Two steel side plates of a switch drive must stand 62 mm apart, with moving parts 61.4 mm wide between them, and an M8 tie bolt through each of two such spacers, 6,000 a year, pulls them together. At one bolt the spacer also backs up a nylon slide that carries a rack: the slide's rear face passes 9.4 mm from the bolt's axis and should be able to back away from the drive's toothed sector by no more than about half a millimetre. A spring's coils come within 10.9 mm of that axis; at worst, with a welded contact, 1,030 N on the 20-degree teeth pushes the slide back with 1,030 × tan 20° = 375 N.

Length and outside diameter do the work here. Sawn to 62 mm, the sleeve leaves the moving parts 0.6 mm of side play however hard the bolt is tightened.

At 18 mm diameter its surface stands 0.4 mm behind the slide. The slide runs free, yet the teeth cannot part by more than that gap. The spring still clears it by 1.9 mm. The other bolt needs only the spacing, so the same piece serves there.

Precision tube of S355 needs only sawing to length and zinc plating. Its 4.5 mm wall gives a ring of 191 mm², about five times the stress area of an M8 bolt, so the bolt's pull hardly shortens it. The 375 N from the teeth is small for such a section.

The 9 mm bore lets the bolt pass easily. It also lets the sleeve shift by up to 0.5 mm, so the gap to the slide has to be set before the nut is tightened.

CAD program (CadQuery, mm):

```python
"""Sleeve."""

import cadquery as cq

SIDE_Z = (113, 175)
SLEEVE_D = 18
SLEEVE_WALL = 4.5

outside = SLEEVE_D
bore = SLEEVE_D - 2 * SLEEVE_WALL
length = SIDE_Z[1] - SIDE_Z[0]

result = cq.Workplane("XY").circle(outside / 2).circle(bore / 2).extrude(length)
```
